A 30 mm copper stem carries 909 A at 400 V through a transformer's cover. This part insulates it on the oil side and takes the pull when the nut above is tightened. 2,000 a year.

Datum: the cover's underside; depths go down.

- Cover hole 56. The upper insulator's tail, 53 across, hangs through it to a depth of 8.
- A 2 mm cushion, cut to suit, lies between this part and the cover.
- The stem has a collar 56 across with two flats 44 apart on its top 6 mm. It presses from below through a 2 mm pad and must not turn when the nut is tightened.
- The pull closes a 4 mm rubber gasket above the cover to 3.2.
- Oil up to 100 °C; no creep over decades.

Constant squeeze in hot oil rules out plastics that creep. Porcelain does not; its floor, which the pull bends, is 14 thick. At 2,000 a year a small pressing die pays, and it forms the key slot too. The piece is then dried, glazed and fired.

Fired porcelain strays by up to 3%, so every fit is loose. The bore is 33 for the 30 mm stem. A recess 57 across and 10 deep takes the upper insulator's tail with 2 mm all round and 4 below, so the tail always enters and never bottoms. With both pieces off centre on the stem they may touch at the side, where the pull does not pass.

The top is 84 across, well beyond the 56 mm hole, and bears on the cushion. The body is 30 high and tapers to 72 at its foot. A slot 47 wide and 6 deep runs across the underside. The collar's flats enter it by 4 mm, with 1.5 of play a side, and hold the stem against the nut. Outer edges are rounded, since sharp ones chip.

CAD program (OpenSCAD, mm):

```openscad
// LV inner insulator. The slot across its underside keeps the stem's collar from turning.
// Heights go up from the cover's top, which lies 6 above the underside.

$fn = 192;
eps = 0.01;

COVER_T = 6;
KEY_PLAY = 3;
LV_BORE = 33;
LV_CUSHION = [84, 57, 2];

// the inner insulator
LV_INNER_Z = -38;
LV_INNER_TOP = -COVER_T - LV_CUSHION[2];
LV_INNER_FOOT_D = 72;
LV_INNER_KNEE = -24;
LV_INNER_FLOOR = -18;
LV_KEY_H = 6;

LV_COLLAR_FLATS = [44, 7, 13];

// [radius, height, fillet]
LV_INNER_INSULATOR = [
    [LV_BORE / 2, LV_INNER_Z],
    [LV_INNER_FOOT_D / 2, LV_INNER_Z, 3],
    [LV_CUSHION[0] / 2, LV_INNER_KNEE, 6],
    [LV_CUSHION[0] / 2, LV_INNER_TOP, 2],
    [LV_CUSHION[1] / 2, LV_INNER_TOP],
    [LV_CUSHION[1] / 2, LV_INNER_FLOOR, 1],
    [LV_BORE / 2, LV_INNER_FLOOR],
];

function point(corner) = [corner[0], corner[1]];
function unit(v) = v / norm(v);

// Arc of radius r, tangent to the lines a-b and b-c
function fillet(a, b, c, r, steps = 16) =
    let (
        u = unit(a - b),
        v = unit(c - b),
        half = acos(u * v) / 2,
        inward = unit(u + v),
        centre = b + inward * r / sin(half),
        middle = atan2(-inward[1], -inward[0]),
        sweep = sign(cross(-u, v)) * (90 - half)
    )
    [for (i = [0 : steps])
        let (angle = middle + sweep * (2 * i / steps - 1))
        centre + r * [cos(angle), sin(angle)]];

module outline(corners) {
    n = len(corners);
    polygon([
        for (i = [0 : n - 1])
            let (corner = corners[i])
            each len(corner) > 2
                ? fillet(point(corners[(i + n - 1) % n]), point(corner),
                         point(corners[(i + 1) % n]), corner[2])
                : [corner]
    ]);
}

module insulator() {
    difference() {
        rotate_extrude()
            outline(LV_INNER_INSULATOR);
        translate([-(LV_COLLAR_FLATS[0] + KEY_PLAY) / 2, -LV_CUSHION[0] / 2, LV_INNER_Z - eps])
            cube([LV_COLLAR_FLATS[0] + KEY_PLAY, LV_CUSHION[0], LV_KEY_H + eps]);
    }
}

insulator();
```
